On each drive axle, a keyed hub is clamped toward a sealed 6205 ball bearing by an M8 screw in the axle's end. The hub is 42 mm across, wider than the bearing's inner ring, so it would rub on the ring that stands still. We need the piece that goes between them.

The axle is 25 mm. The bearing's inner ring is 33.6 mm across its face; the outer ring begins at 34.2 mm. The hub may stand 2 to 5 mm from the bearing. The piece turns with the axle at up to 270 rpm and carries the clamping force, 15 kN at most. Road spray reaches it. Quantity: 160 a year.

This is a flat ring, and a laser cuts it whole from 3.04 mm stainless 304 sheet. The sheet's two faces are parallel as rolled, so nothing needs turning. Tumbling takes off the burr that would tilt the bearing.

The outside is 33 mm. The bore is 25.4 mm, which slips over the axle with 0.2 mm a side. Even pushed fully to one side, the ring reaches 16.7 mm from the axis, and the bearing's fixed ring begins at 17.1.

The face between the two diameters is 349 mm², so 15 kN press it with 43 MPa, which 304 carries easily. Stainless needs no coating, and paint would creep under that clamp and slacken the screw.

CAD program (FreeCAD, mm):

```python
"""Hub spacer."""

import FreeCAD as App
import Part
from FreeCAD import Vector

THICK = 3.04
P25 = 25.4
HUB_SPACER_D = 33
HUB_SPACER_T = THICK


def sleeve(outer, inner, start, end):
    base = Vector(0, 0, start)
    return Part.makeCylinder(outer / 2, end - start, base).cut(Part.makeCylinder(inner / 2, end - start, base))


# between a keyed hub and the bearing, of which it touches the inner ring only
spacer = sleeve(HUB_SPACER_D, P25, 0, HUB_SPACER_T)

result = spacer
Part.show(result)
```
